This case closes a press's body, carries its thrust and encloses the belt drive. Datum: ram axis and front face; x right, z up, y rearward (mm).

- Thrust block: spigot 24 x 8; four M4 on a 39 circle at 0/90°. Body: four M5 on 60 at 45°. Thrust ±5,280 N.
- Shaft 10 on the axis.
- Reducer nose 32, 10 deep, at z 57.5, adjustable ±1 in z. Its plate: four M4, 9.2 deep, at x ±26, z 39 and 72.5.
- Belt: 48.5 wide round the axis, 28 round the nose; y 13 to 30, hub to 38.
- Lid at y 46: M3 at x ±28, z -28 and 77; 3 mm dowels at (-28, 33), (28, 55).
- Cable 4.2: in at (28, 28.5) through a 6 mm grommet, out at (18, 28.5).
- Left, y 21.5: M12 x 1.5 plug at z 57.5; M6 countersunk plug at z 32.5.
- Within 70 x 120. 300 a year.

The case is a thrust plate and a belt guard in one. At 300 a year I mill it from 6061, 65 x 114 x 46 mm, in two main set-ups.

The front wall is 10 mm thick. Under each M5 head 4.6 mm remains, so 5,280 / 4 = 1,320 N shears 8.5π x 4.6 = 123 mm² at 11 MPa; the M4 heads match this in a pull.

The belt's room is 55 mm square round the axis, 3 mm clear of the belt. Above, it narrows to 44 mm, which leaves side walls of 10.5 mm for the plate's threads, the dowels and both plugs. Its 6.5 mm corner radius suits a stout cutter and leaves about 2 mm of metal round the lower lid screws.

The nose passes a 35 mm hole, so 0.5 mm stays free at either end of its adjustment. A slot 24 mm deep from the rear lets the cable bend inward behind the belt.

The part in CadQuery (millimetres):

```python
"""Drive case."""

import math
import cadquery as cq

FRONT = (0, -1, 0)
REAR = (0, 1, 0)
RIGHT = (1, 0, 0)
LEFT = (-1, 0, 0)
LIGHT_PRESS = 0.02
MILLED_EDGE = 0.3
PITCH = {2.5: 0.45, 3: 0.5, 4: 0.7, 5: 0.8, 6: 1}
CLEAR = {2.5: 2.9, 3: 3.4, 4: 4.5, 5: 5.5, 8: 9}
COUNTERBORE = {2.5: (5, 2.7), 3: (6, 3.2), 4: (8, 4.4), 5: (9.5, 5.4)}
FLANGE_T = 10
BODY_AF = 65
BODY_L = 380
BODY_Y = FLANGE_T
CASE_Y = BODY_Y + BODY_L
FLAT = BODY_AF / 2
CASE_PCD = 60
SHAFT_D = 10
BLOCK_SPIGOT_D = 24
BLOCK_SPIGOT_L = 8
BLOCK_PCD = 39
SHAFT_WAY = SHAFT_D + 2
MOTOR_RISE = 57.5
CASE_W, CASE_H, CASE_L, CASE_R = 65, 114, 46, 2
CASE_MID = CASE_H / 2 - FLAT
CASE_WALL, CASE_POCKET, CASE_NECK, CASE_ROOF, CASE_POCKET_R = 10, 55, 44, 5, 6.5
SPIGOT_SEAT_L = BLOCK_SPIGOT_L + 0.3  # its floor shuts in seal and needle bearing
BELT_PORT = 12
PROBE_PORT, PROBE_PORT_Z, PROBE_PORT_HEAD = 6, 32.5, 13.4  # the belt's tension is tried here, at mid-span; ISO 10642
LID_SCREW_IN = 4.5
LID_TAP = 8
LID_DOWELS = [(-28, 33), (28, 55)]
DOWEL_D = 3
DOWEL_SUNK = 6
BRAKE_CABLE = (28, 28.5)
CABLE_WAY = 5.5
GROMMET_D = 6
GROMMET_L = 5
GRIP_AT, BEND_WAY, BEND_WAY_L = (18, BRAKE_CABLE[1]), 7, 24  # the brake's plug passes cord grip and case
PULLEY_Y = CASE_Y + CASE_WALL
PULLEY_BOSS = 3
PULLEY_W = 17
BELT_Y = PULLEY_Y + PULLEY_BOSS + PULLEY_W / 2
PLATE_SCREWS = [(x, z) for x in (-26, 26) for z in (15, -18.5)]
TAKE_UP, PLATE_TAP = 1, 10.5  # the belt's take-up is each way
NOSE_D = 32
NOSE_WAY = NOSE_D + 2 * TAKE_UP + 1


def across(y=0):
    """The plane across the axis at y, with x to the right and its own y upward."""
    return cq.Workplane("XZ", origin=(0, y, 0))


def facing(point, way):
    """The place at point whose z axis points that way."""
    return cq.Location(cq.Plane(origin=point, xDir=REAR if abs(way[0]) == 1 else RIGHT, normal=way))


def on_circle(d, angles):
    return [(d / 2 * math.cos(math.radians(a)), d / 2 * math.sin(math.radians(a))) for a in angles]


def on_face(points, y, way, z=0):
    """Places for holes or screws in a face across the axis that looks that way."""
    return [facing((u, y, z + v), way) for u, v in points]


def corners(dx, dz, z=0):
    return [(sx * dx / 2, z + sz * dz / 2) for sx in (-1, 1) for sz in (-1, 1)]


DIAGONALS, QUARTERS = (45, 135, 225, 315), (0, 90, 180, 270)
CASE_SCREWS = on_circle(CASE_PCD, DIAGONALS)
BLOCK_SCREWS = on_circle(BLOCK_PCD, QUARTERS)
LID_SCREWS = corners(CASE_W - 2 * LID_SCREW_IN, CASE_H - 2 * LID_SCREW_IN, CASE_MID)
BELT_PORT_SEAT, PROBE_PORT_SEAT = [facing((-CASE_W / 2, BELT_Y - CASE_Y, z), LEFT) for z in (MOTOR_RISE, PROBE_PORT_Z)]


def hole(places, *steps, point=False, mouth=0):
    """What drills take out below z = 0 of each place. Steps are (diameter, depth)."""
    outline, top = [(0, 0)], 0
    for d, depth in steps:
        outline += [(d / 2, -top), (d / 2, -depth)]
        top = depth
    if mouth:
        outline[1:2] = [(steps[0][0] / 2 + mouth, 0), (steps[0][0] / 2, -mouth)]
    outline.append((0, -top - 0.3 * d * point))
    cutter = cq.Workplane("XZ").polyline(outline).close().revolve(360, (0, 0, 0), (0, 1, 0)).val()
    return cq.Workplane().newObject([cutter.moved(place) for place in places])


def tapped(places, d, depth):
    return hole(places, (d, depth), (d - PITCH[d], depth + 3 * PITCH[d]), point=True)


def counterbored(places, d, through):
    return hole(places, COUNTERBORE[d], (CLEAR[d], through))


def belt_room():
    neck_h = CASE_H - FLAT - CASE_ROOF
    pocket = across(CASE_WALL).rect(CASE_POCKET, CASE_POCKET).extrude(-CASE_L).edges("|Y").fillet(CASE_POCKET_R)
    neck = (
        across(CASE_WALL)
        .center(0, neck_h / 2)
        .rect(CASE_NECK, neck_h)
        .extrude(-CASE_L)
        .edges("|Y")
        .fillet(CASE_POCKET_R)
    )
    return (
        pocket.union(neck)
        .edges("|Y")
        .filter(lambda e: abs(abs(e.Center().x) - CASE_NECK / 2) < 0.01 and 0 < e.Center().z < CASE_POCKET / 2)
        .fillet(CASE_R)
    )


def bend_way():
    """Here the brake's cable bends inward to its grip, behind the belt."""
    length = 2 * (BRAKE_CABLE[0] - GRIP_AT[0]) + GROMMET_D
    return across(CASE_L).center(*GRIP_AT).slot2D(length, BEND_WAY).extrude(BEND_WAY_L)


case = (
    across()
    .center(0, CASE_MID)
    .rect(CASE_W, CASE_H)
    .extrude(-CASE_L)
    .edges("|Y")
    .fillet(CASE_R)
    .faces("<Y or >Y")
    .edges()
    .chamfer(MILLED_EDGE)
    .cut(belt_room())
)
case = case.cut(
    hole([facing((0, 0, 0), FRONT)], (BLOCK_SPIGOT_D, SPIGOT_SEAT_L), (SHAFT_WAY, CASE_WALL), mouth=MILLED_EDGE)
)
case = case.cut(hole([facing((0, 0, MOTOR_RISE), FRONT)], (NOSE_WAY, CASE_WALL), mouth=MILLED_EDGE))
for points, d in ((CASE_SCREWS, 5), (BLOCK_SCREWS, 4)):
    case = case.cut(counterbored(on_face(points, CASE_WALL, REAR), d, CASE_WALL))
case = case.cut(tapped(on_face(PLATE_SCREWS, 0, FRONT, MOTOR_RISE), 4, PLATE_TAP))
case = case.cut(tapped(on_face(LID_SCREWS, CASE_L, REAR), 3, LID_TAP))
case = case.cut(hole(on_face(LID_DOWELS, CASE_L, REAR), (DOWEL_D - LIGHT_PRESS, DOWEL_SUNK + 1), point=True))
case = case.cut(hole(on_face([BRAKE_CABLE], 0, FRONT), (GROMMET_D, GROMMET_L + 1), (CABLE_WAY, CASE_L)))
case = case.cut(bend_way())
case = case.cut(hole([BELT_PORT_SEAT], (BELT_PORT, (CASE_W - CASE_NECK) / 2)))
case = case.cut(
    hole([PROBE_PORT_SEAT], (PROBE_PORT, (CASE_W - CASE_NECK) / 2), mouth=(PROBE_PORT_HEAD - PROBE_PORT) / 2)
)

result = case
```
